An ultraviolet lamp inside a floor robot shines down through the robot's underside, and this window keeps dust off it. The floor of the robot is 3 mm thick with an opening of 43 x 10 mm and 0.5 mm corners.

Heights are from the floor's outer face. The lamp's board, 60 x 9 mm, is screwed down with its lower face at 7 mm, and the light source at its middle hangs 1.6 mm lower. The board's two posts leave 49 mm between them. The outer face should be flush so that it does not collect hair. Each robot has two, so 100,000 are needed a year.

The material comes first: it must pass ultraviolet, so a clear acrylic grade made for that is moulded in a polished cavity.

A plug of 42.8 x 9.8 mm fills the opening with 0.1 mm to spare on each side and ends flush outside. Behind it a flange of 46 x 13 mm rests on the floor's inner face, so the window cannot fall out, and it fits between the posts.

A solid plug would be 4.3 mm thick. It is hollowed from inside to leave a 1.5 mm pane, which absorbs less light and cools more evenly.

Two ribs near the ends rise to 7.2 mm, 0.2 mm higher than the posts of the lamp's board. Screwing down the board clamps the window, which needs no glue or screws of its own. Ribs of 7 mm would only trap it: the board lands on its posts at that height, so ribs moulded 0.1 mm short would leave the window 0.1 mm loose, and it could rattle. The board bends by the extra 0.2 mm as its screws are tightened. Ribs 0.1 mm short are then still pressed down by 0.1 mm, and if the posts are 0.1 mm tall as well, there is still no play. The ribs stand at the ends, away from the light source.

The model, in CadQuery:

```python
"""Lamp window."""

import math

import cadquery as cq

DRAFT = 0.6  # degrees, on moulded walls
wall = 3
belly_z = 10
lamp_w = 43
lamp_h = 10
lamp_z = 17

window = (
    cq.Workplane("XY")
    .box(lamp_w - 0.2, lamp_h - 0.2, wall, centered=(True, True, False))
    .edges("|Z")
    .fillet(0.5)
)
flange = (
    cq.Workplane("XY", origin=(0, 0, wall))
    .box(lamp_w + 3, lamp_h + 3, 1.3, centered=(True, True, False))
    .edges("|Z")
    .fillet(1)
)
window = window.union(flange)

recess = cq.Sketch().rect(lamp_w - 3.4, lamp_h - 3.4).vertices().fillet(0.5)
window = (
    window.copyWorkplane(cq.Workplane("XY", origin=(0, 0, wall + 1.3)))
    .placeSketch(recess)
    .cutBlind(1.5 - (wall + 1.3), taper=2)
)

# Drafted ribs, 1.4 thick at the tip
rib_root = wall + 1
rib_h = lamp_z - belly_z + 0.2 - rib_root  # the lamp's board bends by the 0.2 and clamps it by these
spread = 2 * rib_h * math.tan(math.radians(DRAFT))
ribs = (
    cq.Workplane("XY", origin=(0, 0, rib_root))
    .pushPoints([(-lamp_w / 2, 0), (lamp_w / 2, 0)])
    .rect(1.4 + spread, 8 + spread)
    .extrude(rib_h, taper=DRAFT)
)

result = window.union(ribs)
```
